Where a drone's arm folds down by 90°, an 8 mm sheathed cable must slide round the bend without kinking. Design the ring that guides it inside the end of each arm tube.

Take the tube's end as zero, positive into the tube:
- The tube's bore is 27 mm.
- A 3 mm cross pin lies at 20 mm, 2 mm above the axis.
- A metal floor closes on the tube's end and reaches to −5 mm. Its opening is 25 mm wide on your side and flares to 31.2 mm at −5 mm, on a 24 mm radius that stands at 46.8° to the axis there.

Each side of the fold turns the cable by 45°. Its inside bend may not be tighter than three cable diameters. The ring must stay put without glue. Expect up to 70 °C in the sun. Quantity: 1,800 a year.

Three diameters is 24 mm, the same radius as the floor's flare, so I carry that arc on into the tube. Its slope puts the arc's tangent point 24 × sin 46.8° = 17.5 mm behind the flare's face, or 12.5 mm inside the tube. The throat there comes out at 16 mm.

Acetal lets the sheath slide, and the ring is turned from bar, with the bell mouth bored from each end to the throat.

It is 18.2 mm long in the 18.5 mm between floor and pin, so those two hold it. At 26.7 mm across it keeps 0.3 mm of play in the bore, enough for its growth in heat. The wall is still 1.8 mm at the wide mouth. Both inner rims are rounded, so that no edge meets the moving cable.

The model, in build123d:

```python
"""Loom guide. It lies in the tube's end, shut in between the knuckle's floor and the cross pin; its wide mouth, at z = 0, faces the fold"""

from build123d import *

EDGE = 0.3
DOWEL_D = 3
TUBE_BORE = 27
TUBE_PIN = 20  # cross pin from each tube end
LOOM_D = 8
KNUCKLE_FLOOR = 5
RIM_R = 2
FLARE_R, THROAT_D, THROAT_X = 3 * LOOM_D, 16, 17.5
FLARE_CENTRE = THROAT_D / 2 + FLARE_R
GUIDE_PLAY = 0.3
GUIDE_RIM_R = 0.5
GUIDE_D, GUIDE_L, GUIDE_THROAT = TUBE_BORE - GUIDE_PLAY, TUBE_PIN - DOWEL_D / 2 - GUIDE_PLAY, THROAT_X - KNUCKLE_FLOOR

with BuildPart() as guide:
    with BuildSketch(Plane.XZ) as half:
        Rectangle(GUIDE_D / 2, GUIDE_L, align=(Align.MIN, Align.MIN))
        with Locations((FLARE_CENTRE, GUIDE_THROAT)):
            Circle(FLARE_R, mode=Mode.INTERSECT)
        fillet(half.vertices().group_by(Axis.Y)[0].sort_by(Axis.X)[0], GUIDE_RIM_R)
        fillet(half.vertices().group_by(Axis.Y)[-1].sort_by(Axis.X)[0], RIM_R)
        chamfer(half.vertices().group_by(Axis.X)[-1], EDGE)
    revolve(axis=Axis.Z)

result = guide.part
```
